The bezel is the ring a user turns by finger to zero a dial caliper. Heights are from the flat deck below it.

- It runs on a fixed rim 35.94 mm across, which ends at 3.1 mm. An O-ring, 34 x 1 mm, lies in the rim's groove (floor 34.5 mm, mid-height 1.8 mm). It must hold the bezel on, keep out dust and barely brake it.
- It carries a dial and a spacer ring, both 35.9 mm across. They are bonded in from below, between 3.15 and 4.65 mm.
- A clear crystal, 35.3 ± 0.09 mm across with a rim 1 mm thick, goes in from the front onto the spacer. It can dome to pass a slightly smaller mouth, and must then stay in.
- A lock shoe, 19.0 mm from the centre, presses on the side below 2.3 mm with 50 N.

The case allows 8 mm above the deck. Hands are sweaty. 30,000 a year.

The ring is 38 mm outside, to meet the shoe, and 6 mm high. Its 36 mm bore runs on the rim with 0.06 mm of play.

An O-ring seated on 34.5 mm stands 36.5 mm across. I cut a groove of 36.42 mm for it, so it is squeezed only 4% and turns easily, yet must be squeezed to leave the groove. A lead-in starting at 36.8 mm lets it enter.

Dial and spacer lie under an inner lip. The crystal passes a 35 mm mouth and springs into a 35.2 mm undercut, 1.1 mm high. Even the smallest crystal, 35.21 mm, fills it and can't fall back through the mouth.

I turn it from ribbed 6063-T6 aluminium tube, so the 120 grip ribs come with the stock. They are 0.25 mm deep and leave 0.54 mm of wall over the O-ring groove. Tumbling takes off burrs, and anodising protects it from sweat.

The part in CadQuery (millimetres):

```python
"""Bezel. z = 0 is its underside, which stands 0.15 mm above the deck."""

import cadquery as cq

BEAM_T = 3.6
BACK = 1.2
PLAY = 0.04
LIP_T = 0.8
FACE = BACK + BEAM_T
TOP = FACE + PLAY + LIP_T
HOUSING_T = 2.1
DECK = TOP + HOUSING_T
BEZEL_D, BEZEL_H, BEZEL_MOUTH, BEZEL_CHAMFER, BEZEL_RIBS = 38, 6, 35, 0.4, (120, 0.25)
BEZEL_BORE, BEZEL_LIP, LEAD_IN, BEZEL_GAP = 36, 1.5, (36.8, 0.85), 0.15
CORD, SQUEEZE, GLAND_D, GLAND_W, GLAND_Z, GROOVE_W = 1, 0.04, 34.5, 1.2, 1.2, 1.3  # a greased O-ring 34 x 1 keeps the bezel on and hardly brakes it
GROOVE_D = GLAND_D + 2 * (CORD - SQUEEZE)
UNDERCUT_D = 35.2
UNDERCUT_H = 1.1
BEZEL = DECK + BEZEL_GAP
RING = DECK + GLAND_Z + GLAND_W / 2
GROOVE_Z = RING - CORD / 2 - BEZEL


def flutes(d, count, deep):
    """The grooves of a straight knurl or of a ribbed rim."""
    return cq.Workplane("XY").polarArray(d / 2, 180 / count, 360, count).polygon(4, 2 * deep)


bezel = (
    cq.Workplane("XY")
    .circle(BEZEL_D / 2)
    .extrude(BEZEL_H)
    .edges("%CIRCLE")
    .chamfer(BEZEL_CHAMFER)
    .cut(cq.Workplane("XY").circle(BEZEL_MOUTH / 2).extrude(BEZEL_H))
    .cut(cq.Workplane("XY").circle(BEZEL_BORE / 2).extrude(BEZEL_H - BEZEL_LIP))
    .cut(cq.Workplane("XY").circle(UNDERCUT_D / 2).extrude(BEZEL_H - BEZEL_LIP + UNDERCUT_H))
)

# lead-in and groove for the O-ring
bezel = bezel.cut(
    cq.Workplane(obj=cq.Solid.makeCone(LEAD_IN[0] / 2, BEZEL_BORE / 2, LEAD_IN[1]))
).cut(
    cq.Workplane("XY").workplane(offset=GROOVE_Z).circle(GROOVE_D / 2).extrude(GROOVE_W)
)

bezel = bezel.cut(flutes(BEZEL_D, *BEZEL_RIBS).extrude(BEZEL_H))

result = bezel
```
